Design the front closure of a 40 mm air cylinder, which also guides its 16 e7 chromed rod. Datum: the housing's front face, z inward.

- Housing: 41 mm seat to z = 7.2, then a 30° cone to the 40 mm bore.
- Snap ring: 42.6 mm outside, 38 inside, 1.5 thick, front at z = 4. Closed for fitting, it is 36.4 mm inside.
- Rod seal: 16 × 24 × 5.5 mm, with a 1 mm wiper lip in front.
- O-ring: 37 × 1.8 mm, ahead of the air hole.
- Air hole: 2.5 mm, in the bore wall at z = 13.9.
- Rubber stop: ring 30 by 22 mm, 4.4 high, with a 31.6 mm lip 2 mm high at its foot; face at z = 15.6.
- Piston: carries a recess 21 mm across and 1.8 deep inside the stop.

The piston pushes the stop forward with 1,257 N. Nothing may pass the front face. We build 20,000 a year, for unoiled air; rod, bearing and seals are greased for life.

Thrust must reach the snap ring, so a 40.9 mm flange stands behind it. The step inside the ring is 36.2 mm across, which lets the closed ring past. The flange's rear follows the housing's cone, which stops the collar on its way in.

The blank is cold-formed in annealed 6061 with the stop's groove already to size, then solution-treated and aged to T6. The groove's undercut, the rod bore and the seal grooves are then turned in one chucking, so they run true to each other.

The rod runs directly on the anodised bore from z = 8.5 to 15.3, which saves a bush. It is cut to 16.03 mm, and the coating closes it to 16 H8. The last part of this bearing is a 20 mm hub inside the stop, so it costs no length.

The O-ring's groove is 37 mm across and squeezes the cord by 0.3 mm, or 17 per cent. It ends at z = 11.9, ahead of the air hole. A 1.7 mm chamfer on the rear edge lets that air past.

The part in CadQuery (millimetres):

```python
"""Collar."""

import cadquery as cq
from math import radians, tan

BORE = 40
STROKE = 35
TRAVEL = STROKE + 0.4  # between the bumpers, so that tolerances leave the stroke at 35 +1/0
ROD_D = 16
LEAD_IN = 0.3  # chamfer at both ends of the rod's passage
SEAL_RAMP = 30  # degrees, on the rod's nose and at the mouth of the bore
BODY_L = 29.5 + STROKE
SEAT_D = 41  # the housing's seat for the collar
RECESS_DEPTH = 4  # of the flat floor round the collar's boss
SEAT_DEPTH = 7.2  # then a cone, which stops the collar and leads the seals into the bore
PISTON_X = BODY_L - 13.5  # the piston's front, retracted
RING_T = 1.5
RING_W = 2.3
RING_PLAY = 0.2  # for the ring to drop in, with the collar pushed back onto its cone; air then takes it up
COLLAR_L = PISTON_X - TRAVEL
COLLAR_BOSS_D = 28
FLOOR_D = SEAT_D - 2 * RING_W - 0.2  # lets the closed retaining ring past
FLANGE_D = SEAT_D - 0.1
FLANGE_Z = RECESS_DEPTH + RING_T
COLLAR_D = BORE - 0.1
COLLAR_CONE = [SEAT_DEPTH - RING_PLAY + (SEAT_D - d) / 2 / tan(radians(SEAL_RAMP)) for d in (FLANGE_D, COLLAR_D)]  # from, to
COLLAR_BACK_Z = 14.5
COLLAR_CHAMFER = 1.7  # lets the front port's air past
COLLAR_HUB_D = 20
BEARING_D = ROD_D + 0.03  # 15 microns of anodising bring it to 16 H8: 0.032 to 0.077 of play on the rod
WIPER_D = 19.5
ROD_SEAL_Z = 2.5
ROD_SEAL_GROOVE_D = 24
ROD_SEAL_GROOVE_W = 6
GASKET_Z = 9.4
GASKET_GROOVE_D = 37
GASKET_GROOVE_W = 2.5
BUMPER_PLAY = 0.1  # a side, between bumper and groove
RIM_CHAMFER = 0.5
FRONT_BUMPER_Z = 11.2  # floor of its groove in the collar
FRONT_BUMPER = dict(bore=22, d=30, lip_d=31.6, lip_h=2, h=COLLAR_L - FRONT_BUMPER_Z)


def rim(body, d, z):
    """The circular edges of diameter d at height z."""
    circles = body.edges("%CIRCLE")
    return circles.filter(lambda e: abs(2 * e.radius() - d) < 1e-3 and abs(e.Center().z - z) < 1e-3)


def annulus(inner_d, outer_d, z):
    """A flat ring at height z."""
    return cq.Workplane("XY", origin=(0, 0, z)).circle(outer_d / 2).circle(inner_d / 2)


def bumper_groove(size, hub_d, floor_z):
    """Half section of the face groove that takes a bumper, undercut for its lip."""
    wall, undercut = size["d"] / 2 + BUMPER_PLAY, size["lip_d"] / 2 + BUMPER_PLAY
    foot_z, top_z = floor_z + BUMPER_PLAY, floor_z + size["h"]
    lip_z = foot_z + size["lip_h"]
    return cq.Workplane("XZ").polyline([
        (hub_d / 2, floor_z), (wall, floor_z), (wall, foot_z), (undercut, foot_z), (undercut, lip_z),
        (wall, lip_z), (wall, top_z), (hub_d / 2, top_z),
    ]).close()


collar = (
    cq.Workplane("XZ")
    .polyline([
        (BEARING_D / 2, 0), (COLLAR_BOSS_D / 2, 0), (COLLAR_BOSS_D / 2, RECESS_DEPTH),
        (FLOOR_D / 2, RECESS_DEPTH), (FLOOR_D / 2, FLANGE_Z), (FLANGE_D / 2, FLANGE_Z),
        (FLANGE_D / 2, COLLAR_CONE[0]), (COLLAR_D / 2, COLLAR_CONE[1]), (COLLAR_D / 2, COLLAR_BACK_Z),
        (COLLAR_HUB_D / 2, COLLAR_BACK_Z), (COLLAR_HUB_D / 2, COLLAR_L), (BEARING_D / 2, COLLAR_L),
    ])
    .close()
    .revolve(360, (0, 0, 0), (0, 1, 0))
)

# Grooves for the rod seal with its wiper lip, the gasket and the bumper
collar = (
    collar
    .cut(cq.Workplane("XY").circle(WIPER_D / 2).extrude(ROD_SEAL_Z))
    .cut(cq.Workplane("XY", origin=(0, 0, ROD_SEAL_Z)).circle(ROD_SEAL_GROOVE_D / 2).extrude(ROD_SEAL_GROOVE_W))
    .cut(annulus(GASKET_GROOVE_D, BORE, GASKET_Z).extrude(GASKET_GROOVE_W))
    .cut(bumper_groove(FRONT_BUMPER, COLLAR_HUB_D, FRONT_BUMPER_Z).revolve(360, (0, 0, 0), (0, 1, 0)))
)

collar = rim(collar, COLLAR_D, COLLAR_BACK_Z).chamfer(COLLAR_CHAMFER)
collar = rim(collar, FRONT_BUMPER["d"] + 2 * BUMPER_PLAY, COLLAR_BACK_Z).chamfer(RIM_CHAMFER)
collar = rim(collar, WIPER_D, 0).chamfer(LEAD_IN)
collar = rim(collar, BEARING_D, COLLAR_L).chamfer(LEAD_IN)

result = collar
```
